An oil pump draws from its tank through a hose on the lid. The fitting joins that hose to the suction tube inside. Distances are along the fitting's axis from a datum point just above the lid; the axis leans 10° from vertical, outward.

- Hose end: AN-10 to SAE J514, 7/8-14 UNF, 37° cone. Its nut is done up to 25 Nm with one spanner.
- Lid: 1 mm stainless 304, falling outward at 15°, with an 18.2 mm hole along the fitting's axis. Its top face is 1.2 mm below the datum.
- Suction tube: 14 mm outside, 12 mm bore, on the same axis; it ends 2 mm above the datum.
- Both joints are permanent. The tube's must be airtight, or the pump draws air.
- The bore may not be narrower than the tube's.
- Hot oil, 130 °C.
- We need 3,000 a year.

The standard fixes the thread and cone; the lower end is free. Stainless 304 hexagon bar, 24 mm across flats, is sawn and turned, with cone and thread in one chucking so that they run true to each other. A relief of 2.65 mm above the hexagon gives the threading tool room to run out.

An 18 mm spigot, 6 mm long, passes right through the lid. The hexagon's underside is at the datum. Because lid and fitting differ by 5°, only its inner corner touches the lid, and that sets the height for welding. At 25 Nm the lid round the spigot sees 25,000 / (2π × 9² × 1) = 49 MPa of shear, well under the 118 MPa at yield.

From below, a socket 14.2 mm wide and 8 mm deep takes the tube up to its stop 2 mm above the datum, and is welded round. The bore above it is 12.3 mm, so it never narrows the tube's 12 mm.

The model, in OpenSCAD:

```openscad
// Outlet fitting.

$fn = 96;

PLAY = 0.2;
FLARE = 37;
HEX_H = 4.5;
HEX_CHAMFER = 15;
RELIEF_L = 2.65;  // room for the threading tool

thread = 22.23;
length = 19.3;
nose = 19.5;
nose_l = 6.8;
tip = 13.7;
bore = 12.3;
af = 24;
tube = 14;
socket = 8;
spigot = 6;
SPIGOT_D = 18;  // passes through the cover

eps = 0.01;

top = HEX_H + length;
run_out = HEX_H + RELIEF_L;
crest = (thread - nose) / 2;

module hexagon() {
    intersection() {
        cylinder(d = af / cos(30), h = HEX_H, $fn = 6);
        cylinder(r1 = af / 2 + HEX_H / tan(HEX_CHAMFER), r2 = af / 2, h = HEX_H);
    }
}

module flare_end() {
    rotate_extrude()
        polygon([
            [0, HEX_H - eps],
            [nose / 2, HEX_H - eps],
            [nose / 2, run_out],
            [thread / 2, run_out],
            [thread / 2, top - nose_l - crest],
            [nose / 2, top - nose_l],
            [nose / 2, top - (nose - tip) / 2 / tan(FLARE)],
            [tip / 2, top],
            [0, top]
        ]);
}

// Male flare end over a hexagon whose underside is z = 0, with a socket for the tube.
module flare_fitting() {
    difference() {
        union() {
            hexagon();
            flare_end();
            translate([0, 0, -spigot])
                cylinder(d = SPIGOT_D, h = spigot + eps);
        }
        translate([0, 0, -spigot - eps]) {
            cylinder(d = bore, h = spigot + top + 2 * eps);
            cylinder(d = tube + PLAY, h = socket + eps);
        }
    }
}

flare_fitting();
```
